This pulley takes the last belt of a robot's wrist drive and turns the shaft that rotates the tool. One is needed per robot, 300 a year.

Positions run outward along the shaft from the end of a spacer, at 0:
- Shaft: 12 mm g6, ending at 10.5 mm. Its 4 × 4 × 8 mm round-ended key is centred at 5 mm and stands 1.5 mm proud.
- Belt: HTD 5M, 9 mm wide, centred at 9 mm. The motor's pulley has 30 teeth and side flanges; the ratio is 1 to 1.
- Another pulley, 46.6 mm across and turning at a different speed, ends at −0.5 mm.
- An M4 screw in the shaft's end clamps the pulley. Its 16 mm washer, lock washer and head stack 5.7 mm high.
- A fixed cover begins at 18 mm.
- Torque: 47 N·m at the tool, over 50 to 1 and with losses, is 1.4 N·m. Speed: up to 3600 rpm.
- Dry, enclosed space.

The 1 to 1 ratio fixes 30 grooves, and so an outside diameter of 46.6 mm. The toothed rim is 11 mm wide for the 9 mm belt. It has no flanges, since the motor's pulley already guides the belt.

Both ends are tight. On the inside, a 24 mm hub, 3.5 mm long, holds the rim 4 mm clear of the neighbouring pulley. On the outside, a washer on the rim's face at 14.5 mm would put the screw head at 20.2 mm, inside the cover. I sink the washer in an 18 mm recess, 3.5 mm deep, and the head then ends at 16.7 mm. The hub's clamped face lies at 11 mm, 0.5 mm past the shaft, so the screw grips the pulley and doesn't bottom on the shaft.

The key's flat side presses with 1.4 N·m / 6 mm = 233 N on about 5.2 mm², or 45 MPa, which 6061-T6 carries easily. The blank is turned, the grooves are milled and the keyway is broached.

The part in build123d (millimetres):

```python
"""J6 pulley. z runs outward along the shaft; the end of the spacer, 0 in the brief, lies at z = 113."""

import math
from collections import namedtuple
from build123d import *

LEAD_IN = 0.6  # chamfer on seats and spigots
SLIP = 0.04
WAYS = {"+X": (1, 0, 0), "-X": (-1, 0, 0), "+Y": (0, 1, 0), "-Y": (0, -1, 0), "+Z": (0, 0, 1), "-Z": (0, 0, -1)}


def polar(r, angle, centre=(0, 0)):
    return centre[0] + r * math.cos(math.radians(angle)), centre[1] + r * math.sin(math.radians(angle))


def oblong(u0, u1, v0, v1, r=0):
    return [(u0, v0, r), (u1, v0, r), (u1, v1, r), (u0, v1, r)]


Servo = namedtuple("Servo", "frame flange pilot pilot_h pcd screw shaft shaft_l key key_l stator brake encoder")
FRAME_130 = dict(frame=130, flange=12, pilot=110, pilot_h=5, pcd=145, screw=8, shaft=22, shaft_l=50, key=6, key_l=32)
J1_SERVO = Servo(**FRAME_130, stator=116, brake=34, encoder=24)
SERVO_COLLAR_H = 8  # shoulder on the shaft of frame 130
KEYWAY = {4: 1.8, 5: 2.3, 6: 2.8}  # depth in the hub, DIN 6885
J1_INPUT = 90
J1_INPUT_L = 32
Wave = namedtuple("Wave", "od flange pcd screw body depth out_z out_d out_pcd out_n out_m bore shaft in_d in_pcd in_m ratio")
J4_WAVE = Wave(147, 11, 132, 5, 115, 32.5, 25, 102, 93, 8, 5, 56, 64, 72, 64, 4, 50)
J5_WAVE = Wave(95, 8, 84, 3, 74, 25.5, 19, 62, 46, 8, 4, 21, 26, 34, 27.5, 3, 80)
J6_WAVE = Wave(93, 7, 86, 3, 78, 28.5, 20, 70, 62, 6, 3, 41, 46, 54, 0, 0, 50)
WAVE_INPUT, WAVE_SPIGOT = 7, 3  # how far the input stands out; depth of the recesses that centre on input and output
BELT_PITCH = 5
BELT_LAND = 0.57
GROOVE_DEPTH, GROOVE_R, GROOVE_TIP, GROOVE_HALF = 2.16, 1.56, 0.48, 2.06  # the HTD 5M groove: depth, radii of floor and tips, and half the span of the tips
PULLEY_TEETH, J4_PULLEY_TEETH = 30, 60
PULLEY_FACE = 11
J1_SEAT = 140  # where the reducer's case meets the turntable
DECK_SEAT = 62
SLEEVE_D = 60
SLEEVE_BORE = 54
SLEEVE_FLANGE = 90
SLEEVE_T = 6
SLEEVE_TOP = 226
GEAR_MODULE, GEAR_TEETH, PINION_TEETH = 2, 92, 33
J1_MOTOR_Z = 226
GEAR_Z, GEAR_W, GEAR_BORE = 170, 18, 64
PINION_Z = 169
PINION_W = 20
PINION_HUB = 42
HOUSING_Y = (80, 265)
J4_FLANGE_Y = 116
J4_OUTPUT = J4_FLANGE_Y + J4_WAVE.out_z
J4_INPUT = J4_FLANGE_Y - J4_WAVE.depth - WAVE_INPUT
J4_BEARING = (80, 100, 10, 88)
J4_BEARING_Y = 243
J4_JOURNAL, J4_COLLAR = J4_BEARING[0] + 0.01, (84, 2)  # k5; the outer ring floats in its H7 bore
BELT_COVER_H = 37
BELT_COVER_Y = HOUSING_Y[0] - BELT_COVER_H
J4_SLEEVE_D = 54
J4_SLEEVE_BORE = 50
J4_SLEEVE_FLANGE = 82
J4_SLEEVE_T = 5
J4_SLEEVE_END = 160
J4_BELT_Y = 65
J4_SHAFT_FLANGE = 112
J4_SHAFT_T = 8
J4_SHAFT_BODY = 70
J4_WAIST_Y = 226
ADAPTER_Y = 269
J5_SEAT, J5_BELT_X, J6_BELT_X = 69.5, 107, 122
J5_OUTPUT, J5_INPUT = J5_SEAT - J5_WAVE.out_z, J5_SEAT + J5_WAVE.depth + WAVE_INPUT
SEAT_D = 96
SEAT_X = 38
SEAT_NOSE = 36
SEAT_NOSE_X = 34.5
DRIVE_D, DRIVE_BODY, DRIVE_X, DRIVE_SEAL = 12, 14, (27.5, 123.5), (14, 22, 4)
DRIVE_SEAT, DRIVE_END, INNER_SEAT = 12.01, 11.98, 27.98  # k5 under the bearings, g6 under the hubs, N7 round the 6001
INNER_BEARING, OUTER_BEARING, OUTER_BEARING_X = (12, 28, 8, 17.1), (12, 21, 5, 14.9), 96  # 6001 and 6801
DRIVE_KEY = 4
END_WASHER, WASHERS_X, J6_HUB_X = (4.3, 16, 1.2), (27, 124), 113
J6_SEAT, J6_SEAL = 81.5, (80, 100, 10)
J6_OUTPUT = J6_SEAT + J6_WAVE.out_z
LINER_D, LINER_BORE, LINER_Y, LINER_SEAL = 40, 36, (12, 112), (40, 52, 7)
FLANGE_Y = 125
FLANGE_PILOT = 55
FLANGE_RECESS = 45
FLANGE_PILOT_H = 4
FLANGE_FLOOR = 119
FLANGE_BORE = 42
MOUNT_D = 96
MOUNT_L = 54
MOUNT_BORE = 38
SENSOR_Y = FLANGE_Y + MOUNT_L


def across(x):
    return Plane.YZ.offset(x)


def along(y):
    """Sketches are (x, z); the plane looks backward."""
    return Plane.XZ.offset(-y)


def level(z):
    return Plane.XY.offset(z)


def wrapped(circles, inset=0):
    """The outline of a band laid anticlockwise round circles (u, v, r); it passes inside those of negative r."""
    spans = []
    for (u0, v0, r0), (u1, v1, r1) in zip(circles, circles[1:] + circles[:1]):
        out = math.degrees(math.atan2(v1 - v0, u1 - u0) - math.acos((r0 - r1) / math.hypot(u1 - u0, v1 - v0)))
        spans.append((out, polar(r0 - inset, out, (u0, v0)), polar(r1 - inset, out, (u1, v1))))
    edges = []
    for (u, v, r), (before, _, start), (after, end, on) in zip(circles, spans[-1:] + spans, spans):
        if math.dist(start, end) > 1e-6:
            middle = before + ((after - before) % 360 if r > 0 else -((before - after) % 360)) / 2
            edges.append(Edge.make_three_point_arc(start, polar(r - inset, middle, (u, v)), end))
        edges.append(Edge.make_line(end, on))
    return Face(Wire(edges))


def outline(corners, inset=0):
    """A face through corners (u, v) or (u, v, radius), set in all round by inset."""
    if sum(a[0] * b[1] - b[0] * a[1] for a, b in zip(corners, corners[1:] + corners[:1])) < 0:
        corners = corners[::-1]
    circles = []
    for a, b, c in zip(corners[-1:] + corners, corners, corners[1:] + corners[:1]):
        into, out = math.atan2(b[1] - a[1], b[0] - a[0]), math.atan2(c[1] - b[1], c[0] - b[0])
        turn = (out - into + math.pi) % math.tau - math.pi
        r = b[2] if len(b) > 2 else 0
        r = math.copysign(max(r - math.copysign(1, turn) * inset, 0), turn) if r else 0
        circles.append((*polar((r + inset) / math.cos(turn / 2), math.degrees(into + turn / 2) + 90, b), r))
    return wrapped(circles)


def prism(axis, face, start, end, mode=Mode.ADD):
    """Extrudes a sketch along X, Y or Z from start to end."""
    plane = {"X": across, "Y": along, "Z": level}[axis](start)
    extrude(plane * face, end - start, dir=WAYS["+" + axis], mode=mode)


def slab(axis, face, start, end, edge=0):
    """A straight body along the axis, its far rim rounded by edge."""
    plane = {"X": across, "Y": along, "Z": level}[axis](start)
    way = Vector(WAYS["+" + axis]) * (end - start)
    body = Solid.extrude(plane * face, way)
    return body.fillet(edge, body.faces().sort_by(Axis((0, 0, 0), way))[-1].edges()) if edge else body


def broken(profile):
    """A turning profile of (diameter, height) or (diameter, height, chamfer) as plain (radius, height) points."""
    points = [(p[0] / 2, p[1]) for p in profile]
    out = []
    for a, b, c, given in zip(points[-1:] + points, points, points[1:] + points[:1], profile):
        cut = given[2] if len(given) > 2 else 0
        out += [tuple(q + (p - q) * cut / math.dist(b, n) for p, q in zip(n, b)) for n in (a, c)] if cut else [b]
    return [p for p, q in zip(out, out[1:] + out[:1]) if math.dist(p, q) > 1e-6]


def turned(profile, at=Location(), mode=Mode.ADD):
    """Revolves a turning profile about the z of the frame at."""
    revolve(at * (Plane.XZ * outline(broken(profile))), Axis(at.position, Plane(at).z_dir), mode=mode)


def keyway(bore, key, start, end):
    prism("Z", outline(oblong(0, bore / 2 + KEYWAY[key], -key / 2, key / 2)), start, end, Mode.SUBTRACT)


def pulley_d(teeth):
    return teeth * BELT_PITCH / math.pi - 2 * BELT_LAND


def belt_groove(teeth):
    """One groove, on x: a round floor, and flanks that flare into the radii of the tips."""
    rim = pulley_d(teeth) / 2
    tip, (edge, half) = math.sqrt((rim - GROOVE_TIP) ** 2 - GROOVE_HALF ** 2), polar(rim + 0.1, 180 / teeth - 0.1)
    return wrapped([(rim - GROOVE_DEPTH + GROOVE_R, 0, GROOVE_R), (tip, -GROOVE_HALF, -GROOVE_TIP), (edge, -half, 0), (rim + 2, 0, 0), (edge, half, 0), (tip, GROOVE_HALF, -GROOVE_TIP)])


def belt_grooves(teeth, start, end):
    add([slab("Z", Rot(0, 0, 360 * k / teeth) * belt_groove(teeth), start, end) for k in range(teeth)], mode=Mode.SUBTRACT)


PINION_TOP = J1_MOTOR_Z - SERVO_COLLAR_H


def flanged_tube(bore, d, flange, foot, thick, end):
    return [(bore, foot, 2), (flange, foot, LEAD_IN), (flange, foot + thick), (d, foot + thick), (d, end, 1), (bore, end, LEAD_IN)]


PROFILES = {
    "Centre gear": [(GEAR_BORE, J1_SEAT + J1_INPUT_L), (J1_INPUT, J1_SEAT + J1_INPUT_L), (J1_INPUT, GEAR_Z, LEAD_IN), (GEAR_MODULE * (GEAR_TEETH + 2), GEAR_Z),
                    (GEAR_MODULE * (GEAR_TEETH + 2), GEAR_Z + GEAR_W), (GEAR_BORE, GEAR_Z + GEAR_W, 1)],
    "Pinion": [(J1_SERVO.shaft, PINION_Z), (GEAR_MODULE * (PINION_TEETH + 2), PINION_Z), (GEAR_MODULE * (PINION_TEETH + 2), PINION_Z + PINION_W), (PINION_HUB, PINION_Z + PINION_W),
               (PINION_HUB, PINION_TOP, 1), (J1_SERVO.shaft, PINION_TOP, LEAD_IN)],
    "J1 sleeve": flanged_tube(SLEEVE_BORE, SLEEVE_D - SLIP, SLEEVE_FLANGE, DECK_SEAT - SLEEVE_T, SLEEVE_T, SLEEVE_TOP),
    "J4 sleeve": flanged_tube(J4_SLEEVE_BORE, J4_SLEEVE_D - SLIP, J4_SLEEVE_FLANGE, BELT_COVER_Y - J4_SLEEVE_T, J4_SLEEVE_T, J4_SLEEVE_END),
    "J4 pulley": [(J4_WAVE.bore, J4_BELT_Y - PULLEY_FACE / 2), (pulley_d(J4_PULLEY_TEETH), J4_BELT_Y - PULLEY_FACE / 2), (pulley_d(J4_PULLEY_TEETH), J4_BELT_Y + PULLEY_FACE / 2),
                  (J4_WAVE.in_d + 8, J4_BELT_Y + PULLEY_FACE / 2), (J4_WAVE.in_d + 8, J4_INPUT + WAVE_SPIGOT), (J4_WAVE.in_d, J4_INPUT + WAVE_SPIGOT, LEAD_IN), (J4_WAVE.in_d, J4_INPUT), (J4_WAVE.bore, J4_INPUT)],
    "J4 shaft": [(J4_WAVE.bore, J4_OUTPUT, LEAD_IN), (J4_WAVE.out_d, J4_OUTPUT), (J4_WAVE.out_d, J4_OUTPUT - WAVE_SPIGOT, LEAD_IN), (J4_SHAFT_FLANGE, J4_OUTPUT - WAVE_SPIGOT, LEAD_IN),
                 (J4_SHAFT_FLANGE, J4_OUTPUT + J4_SHAFT_T, LEAD_IN), (J4_SHAFT_BODY, J4_OUTPUT + J4_SHAFT_T), (J4_SHAFT_BODY, J4_WAIST_Y), (J4_COLLAR[0], J4_BEARING_Y - J4_COLLAR[1]),
                 (J4_COLLAR[0], J4_BEARING_Y), (J4_JOURNAL, J4_BEARING_Y), (J4_JOURNAL, ADAPTER_Y + WAVE_SPIGOT, 1), (J4_WAVE.bore, ADAPTER_Y + WAVE_SPIGOT, LEAD_IN)],
    "J5 pulley": [(DRIVE_BODY + 2, J5_INPUT), (J5_WAVE.in_d, J5_INPUT), (J5_WAVE.in_d, J5_INPUT - WAVE_SPIGOT, LEAD_IN), (J5_WAVE.in_d + 6, J5_INPUT - WAVE_SPIGOT), (J5_WAVE.in_d + 6, J5_BELT_X - PULLEY_FACE / 2),
                  (pulley_d(PULLEY_TEETH), J5_BELT_X - PULLEY_FACE / 2), (pulley_d(PULLEY_TEETH), J5_BELT_X + PULLEY_FACE / 2), (DRIVE_BODY + 2, J5_BELT_X + PULLEY_FACE / 2)],

    "J6 pulley": [(DRIVE_D, J6_HUB_X, 0.4), (2 * DRIVE_D, J6_HUB_X), (2 * DRIVE_D, J6_BELT_X - PULLEY_FACE / 2), (pulley_d(PULLEY_TEETH), J6_BELT_X - PULLEY_FACE / 2), (pulley_d(PULLEY_TEETH), J6_BELT_X + PULLEY_FACE / 2),
                  (END_WASHER[1] + 2, J6_BELT_X + PULLEY_FACE / 2, LEAD_IN), (END_WASHER[1] + 2, WASHERS_X[1]), (DRIVE_D, WASHERS_X[1])],
    "Pulley spacer": [(DRIVE_D + 0.1, OUTER_BEARING_X + OUTER_BEARING[2], 0.3), (OUTER_BEARING[3] - 0.1, OUTER_BEARING_X + OUTER_BEARING[2]), (OUTER_BEARING[3] - 0.1, J6_HUB_X), (DRIVE_D + 0.1, J6_HUB_X, 0.3)],
    "Drive shaft": [(0, DRIVE_X[0]), (DRIVE_END, DRIVE_X[0], 0.4), (DRIVE_END, SEAT_X), (DRIVE_SEAT, SEAT_X), (DRIVE_SEAT, SEAT_X + INNER_BEARING[2]), (DRIVE_BODY, SEAT_X + INNER_BEARING[2], 0.4),
                    (DRIVE_BODY, OUTER_BEARING_X), (DRIVE_SEAT, OUTER_BEARING_X), (DRIVE_SEAT, OUTER_BEARING_X + OUTER_BEARING[2]), (DRIVE_END, OUTER_BEARING_X + OUTER_BEARING[2]),
                    (DRIVE_END, DRIVE_X[1], 0.4), (0, DRIVE_X[1])],
    "Bearing seat": [(INNER_SEAT, SEAT_NOSE_X, 0.5), (SEAT_NOSE, SEAT_NOSE_X, LEAD_IN), (SEAT_NOSE, SEAT_X), (SEAT_D - SLIP, SEAT_X, LEAD_IN), (SEAT_D - SLIP, J5_OUTPUT + WAVE_SPIGOT, LEAD_IN),
                     (J5_WAVE.out_d, J5_OUTPUT + WAVE_SPIGOT, LEAD_IN), (J5_WAVE.out_d, J5_OUTPUT), (DRIVE_SEAL[1], J5_OUTPUT, 0.4), (DRIVE_SEAL[1], SEAT_X + INNER_BEARING[2], 0.5), (INNER_SEAT, SEAT_X + INNER_BEARING[2])],
    "Tool flange": [(LINER_SEAL[1], J6_OUTPUT, LEAD_IN), (J6_WAVE.out_d, J6_OUTPUT), (J6_WAVE.out_d, J6_OUTPUT - WAVE_SPIGOT, LEAD_IN), (J6_SEAL[0], J6_OUTPUT - WAVE_SPIGOT, 1), (J6_SEAL[0], FLANGE_Y, LEAD_IN),
                    (FLANGE_PILOT, FLANGE_Y), (FLANGE_PILOT, FLANGE_Y + FLANGE_PILOT_H, LEAD_IN), (FLANGE_RECESS, FLANGE_Y + FLANGE_PILOT_H, LEAD_IN), (FLANGE_RECESS, FLANGE_FLOOR), (FLANGE_BORE, FLANGE_FLOOR, LEAD_IN),
                    (FLANGE_BORE, J6_OUTPUT + LINER_SEAL[2]), (LINER_SEAL[1], J6_OUTPUT + LINER_SEAL[2])],
    "Liner": [(LINER_BORE, LINER_Y[0], 0.3), (LINER_D, LINER_Y[0], LEAD_IN), (LINER_D, LINER_Y[1], 1), (LINER_BORE, LINER_Y[1], LEAD_IN)],
    "Torch mount": [(MOUNT_BORE, FLANGE_Y + FLANGE_PILOT_H + 1, 2), (FLANGE_PILOT + SLIP, FLANGE_Y + FLANGE_PILOT_H + 1), (FLANGE_PILOT + SLIP, FLANGE_Y, LEAD_IN), (MOUNT_D, FLANGE_Y, 2), (MOUNT_D, SENSOR_Y, 2),
                    (MOUNT_BORE, SENSOR_Y, LEAD_IN)]}

with BuildPart() as pulley:
    turned(PROFILES["J6 pulley"])
    belt_grooves(PULLEY_TEETH, J6_BELT_X - PULLEY_FACE, J6_BELT_X + PULLEY_FACE)
    keyway(DRIVE_D, DRIVE_KEY, J6_HUB_X, WASHERS_X[1])

result = pulley.part
```
